Drive wheel body, 120,000 a year. It takes 7 N m at peak from the shaft and 97 N when one wheel carries the whole mower.

Datum: the wheel's inner edge, z=0 on the axle, outward positive.
- Shaft: 11.9 mm with two flats 8.5 apart, from a shoulder at z=−9 to z=15; then an M8 thread to z=28, with a 16 mm washer and a nut.
- Tread: soft, 32 wide, moulded over the rim afterwards. It needs about 4.5 mm under its lugs, whose feet lie at radius 99.
- Cover: a six-spoked dished panel, sunk into the outer face from z=21. Spoke tips reach radius 86.9, the gaps between them 73.0. Three hooks, 7.4 wide, at radius 77 and 0°, 120° and 240°, catch at z=8 and point inward.
- Liner: a flat disc 182 mm across, welded in at z=0.6 to 3.

Outdoors, muddy, in full sun.

The hub decides this wheel. At 7 N m the shaft's flats, 8.3 mm wide and 24 mm long, press on the plastic with 7,000 x 6 / (24 x 8.3²) = 25 MPa at their edges. ASA stands 45 and weathers well, so no metal insert is needed. The hub is 19 mm across, which leaves 3.5 mm round the shaft.

A 3.2 mm web closes the wheel at z=21, with a well in its middle for washer and nut. Behind it six radial ribs and one ring tie hub to rim, and the liner rests on their edges at z=3. The rim is about 3 mm thick and 189 mm across.

Everything draws along the axle. Three slots through the web admit the cover's hooks; beside each is a ledge for the barb. Three recesses, 1.2 mm deep in the outer face, let the tread grip the rim from the side as well.

The model, in build123d:

```python
"""Wheel."""

import math
from build123d import *

DRAFT, RIB_DRAFT, RIB = 1, 0.6, 1.8
COVE, RIB_ROOT = 1.2, 0.5  # the radius of an inside corner between thin walls, and at a rib's root
PLAY = 0.15
RIM_R = 94.5
TYRE_W = 32
SPOKES = 6
WEB_Z = 21
WEB_T = 3.2
HUB_Z = (-9, 15)
HUB_D = 19
SPOKE_Z = 3
SLOT_R = (44, 77)
HOOK_Z = 8
AXLE_END_D = 11.9
AXLE_FLATS = 8.5


def tan(degrees):
    return math.tan(math.radians(degrees))


def polar(r, degrees):
    return r * math.cos(math.radians(degrees)), r * math.sin(math.radians(degrees))


def rect(x0, x1, y0, y1, r=0):
    return [(x0, y0, r), (x1, y0, r), (x1, y1, r), (x0, y1, r)]


def outline(points, z=0, grow=0):
    """A closed wire of lines and tangent arcs at height z, grown outward by so much."""
    flat = [Vector(p[0], p[1], z) for p in points]
    sense = math.copysign(1, sum(a.cross(b).Z for a, b in zip(flat, flat[1:] + flat[:1])))
    bends = []
    for before, here, after, point in zip(flat[-1:] + flat[:-1], flat, flat[1:] + flat[:1], points):
        a, b = (here - before).normalized(), (after - here).normalized()
        half = tan(a.get_angle(b) / 2)
        corner = here + Vector(a.Y + b.Y, -a.X - b.X) * (sense * grow / (1 + a.dot(b)))
        radius = min(point[2], 0.46 * min((here - before).length, (after - here).length) / half) if len(point) > 2 else 0
        reach = radius and half * max(radius + grow * math.copysign(1, sense * a.cross(b).Z), 0.3)
        bends.append((corner - a * reach, a, corner + b * reach))
    edges = []
    for (start, way, end), following in zip(bends, bends[1:] + bends[:1]):
        if start != end:
            edges.append(Edge.make_tangent_arc(start, way, end))
        edges.append(Edge.make_line(end, following[0]))
    return Wire(edges)


def block(points, z0, z1, draft=DRAFT, grow=0, on=Plane.XY):
    """An outline extruded from z0 to z1, narrowing by the draft."""
    if not draft:
        return on * Solid.extrude(Face(outline(points, z0, grow)), (0, 0, z1 - z0))
    return on * Solid.make_loft([outline(points, z0, grow), outline(points, z1, grow - abs(z1 - z0) * tan(draft))], ruled=True)


def peg(d, z0, z1, draft=DRAFT):
    """A round boss, or the room of a hole: d across at z0, narrowing toward z1."""
    high, foot = abs(z1 - z0), Plane((0, 0, z0), x_dir=(1, 0, 0), z_dir=(0, 0, z1 - z0))
    return Solid.make_cone(d / 2, d / 2 - high * tan(draft), high, foot) if draft else Solid.make_cylinder(d / 2, high, foot)


def rib(a, b, z0, z1, thick=RIB):
    """A rib from a to b that stands on z0 and is so thick at its tip, z1."""
    side = (Vector(b) - Vector(a)).normalized().cross(Vector(0, 0, thick / 2))
    return block([tuple(Vector(p) + side * s)[:2] for p, s in ((a, 1), (b, 1), (b, -1), (a, -1))], z1, z0, -RIB_DRAFT)


def flats(d, across, z0, z1, draft=0):
    """A round with two flats."""
    return peg(d, z0, z1, draft) & block(rect(-d, d, -across / 2, across / 2), z0, z1, draft)


def edges_at(shape, z):
    return [e for e in shape.edges() if all(abs((e @ t).Z - z) < 0.01 for t in (0, 0.5, 1))]


def roots(shape, z):
    """The edges along which walls stand on, or hang from, the face at z."""
    return [e for face in shape.faces().filter_by(Plane.XY) if abs(face.center().Z - z) < 0.01 for wire in face.inner_wires() for e in wire.edges()]


def cut(*shapes):
    add(shapes, mode=Mode.SUBTRACT)


def star(short=0):
    """The wheel cover's outline: six spokes with notches between them."""
    sector = ((86.3 - short, -12, 2), (88.2 - short, 0, 85), (86.3 - short, 12, 2), (74.5, 18.5, 3), (74.5, 41.5, 3))
    return [(*polar(r, angle + 360 * k / SPOKES), radius) for k in range(SPOKES) for r, angle, radius in sector]


def tread_tabs(draft=0):
    """Three tabs of the tread lie in the wheel's light rim."""
    return [Rot(0, 0, angle) * block([(84, -13, 3), (93, -26), (99, -10), (99, 10), (93, 26), (84, 13, 3)], TYRE_W, TYRE_W - 1.2, draft) for angle in (30, 150, 270)]


def rim():
    return peg(2 * RIM_R, TYRE_W, 0, -RIB_DRAFT)


back = WEB_Z - WEB_T
with BuildPart() as room:
    add(peg(2 * RIM_R - 5.8, TYRE_W - 3.4, 0, -DRAFT))
    cut(block(star(), back, TYRE_W, -DRAFT, 2.3))
    fillet(edges_at(room.part, TYRE_W - 3.4), COVE / 2)  # both meet in the narrow room behind each spoke's tip
    cut(peg(33, HUB_Z[1] - 3, back, -DRAFT), peg(HUB_D, HUB_Z[0], back, -RIB_DRAFT))
    fillet(roots(room.part, back) + roots(room.part, HUB_Z[1] - 3), COVE)
    ribs = [rib(polar(8, angle), polar(RIM_R, angle), TYRE_W, SPOKE_Z, 2) for angle in range(30, 360, 360 // SPOKES)]
    ribs.append(peg(114, SPOKE_Z, WEB_Z, -RIB_DRAFT) - peg(110, SPOKE_Z, WEB_Z, RIB_DRAFT))
    cut(*ribs)
    fillet([e for e in room.edges() if e.bounding_box().max.Z > SPOKE_Z + 1 and any(r.is_inside(e @ 0.5, 0.01) for r in ribs)], RIB_ROOT)
    with PolarLocations(0, 3):
        cut(block(rect(SLOT_R[1] - 2.6, SLOT_R[1] - 0.2, -5, 5), HOOK_Z, WEB_Z, -RIB_DRAFT))  # the cover's hooks catch here
with BuildPart() as wheel:
    add(rim())
    cut(room.part)
    add(peg(HUB_D, HUB_Z[0], 0, -RIB_DRAFT))
    cut(block(star(), WEB_Z, TYRE_W, -DRAFT, 0.3))
    fillet(edges_at(wheel.part, WEB_Z), COVE)
    cut(peg(27.5, HUB_Z[1], WEB_Z, -DRAFT), *tread_tabs())
    fillet(edges_at(wheel.part, HUB_Z[1]), COVE)
    cut(flats(AXLE_END_D + PLAY, AXLE_FLATS + PLAY, HUB_Z[1], HUB_Z[0]))
    with PolarLocations(0, 3):
        cut(block(rect(SLOT_R[1], SLOT_R[1] + 2.8, -4, 4), WEB_Z, back, 0))

result = wheel.part
```
